Two upright motor plates at the back of a tracked carrier need joining, and the joint also has to carry the control box and the deck's rear supports. Take the machine's centreline and the sprocket axis as datum.

The plates' inner faces are at ±158 mm. They reach from 117 mm ahead of the axis, 88 mm at their top edge, to 68 mm behind, and up to 66.5 mm above it. Between them sit two gearboxes that reach 54 mm above and behind the axis. The box stands on four M5 studs at ±35 mm, 70 mm ahead and 25 mm behind, and sheds heat through its floor. The deck supports are 3 mm plates on edge at ±146 mm, from 62 mm ahead to 53 mm behind.

Each motor plate can pass in 81 N m of tilting moment, and each deck support 1,000 N down. Outdoors, 400 a year.

It has to be a thin shelf over the gearboxes and still stiff across the machine. I cut it from 3 mm S235, 316 mm wide to fit between the plates, and fold the rear edge down into a 30 mm skirt. Its underside clears the gearboxes by about 4.5 mm and the skirt passes behind them.

Two 70 x 90 mm windows let air reach the box's floor. They leave only 49 mm of flat sheet in section, which alone would see 81,000 / (49 x 3² / 6) = 1,100 MPa. The skirt by itself has 3 x 30² / 6 = 450 mm³, and would see 180 MPa if it took the whole moment.

The deck supports stand 10.5 mm from the motor plates, so their load goes almost straight into them. The stud holes are 6 mm.

CAD program (FreeCAD, mm):

```python
"""Rear bridge. y runs to the rear, with the sprocket axis at y = 247; z = 0 is the shelf's underside, 58.5 mm above that axis."""

import math

import FreeCAD as App
import Part
from FreeCAD import Vector

LEFT, RIGHT = 1, -1
SIDES = (LEFT, RIGHT)
SHEET, PLATE = 3, 5
BEAM_X = 163
MOTOR_X = BEAM_X - PLATE
BRIDGE_FRONT = 165
BRIDGE_REAR = 310
BRIDGE_SKIRT = 30
BRIDGE_WINDOW, BRIDGE_WINDOW_AT = (70, 90), (85, 230)  # they let air at the control box's floor
BEND_RADIUS = 3
BOX_Y = 212
BOX_FEET = [(x, y) for x in (-35, 35) for y in (-35, 60)]
FOOT_HOLE = 6


def flange(edge_at, toward, width, height, thickness, radius, up=True):
    """A flange folded square from the edge of a floor that lies on z = 0; height is from the floor's far face."""
    outer = radius + thickness
    y = -width / 2

    def bend(r):
        a = math.sqrt(0.5) * r
        return Part.Arc(Vector(0, y, outer - r), Vector(a, y, outer - a), Vector(r, y, outer)).toShape()

    wall = Part.makePolygon([
        Vector(outer, y, outer),
        Vector(outer, y, height),
        Vector(radius, y, height),
        Vector(radius, y, outer),
    ])
    end = Part.makeLine(Vector(0, y, thickness), Vector(0, y, 0))
    profile = Part.Wire([bend(outer)] + wall.Edges + [bend(radius), end])
    part = Part.Face(profile).extrude(Vector(0, width, 0))

    turned_over = App.Placement()
    if not up:
        turned_over = App.Placement(Vector(0, 0, thickness), App.Rotation(Vector(1, 0, 0), 180))
    at_edge = App.Placement(Vector(*edge_at), App.Rotation(Vector(0, 0, 1), toward))
    return part.transformed((at_edge * turned_over).toMatrix())


rear = BRIDGE_REAR - BEND_RADIUS - SHEET
bridge = Part.makeBox(2 * MOTOR_X, rear - BRIDGE_FRONT, SHEET, Vector(-MOTOR_X, BRIDGE_FRONT, 0))

cutouts = [Part.makeCylinder(FOOT_HOLE / 2, SHEET, Vector(x, BOX_Y + y, 0)) for x, y in BOX_FEET]
for side in SIDES:
    corner = Vector(
        side * BRIDGE_WINDOW_AT[0] - BRIDGE_WINDOW[0] / 2,
        BRIDGE_WINDOW_AT[1] - BRIDGE_WINDOW[1] / 2,
        0,
    )
    window = Part.makeBox(*BRIDGE_WINDOW, SHEET, corner)
    upright = [e for e in window.Edges if e.BoundBox.ZLength > SHEET / 2]
    cutouts.append(window.makeFillet(12, upright))
bridge = bridge.cut(cutouts)

skirt = flange((0, rear, 0), 90, 2 * MOTOR_X, BRIDGE_SKIRT, SHEET, BEND_RADIUS, up=False)
result = bridge.fuse(skirt).removeSplitter()
Part.show(result)
```
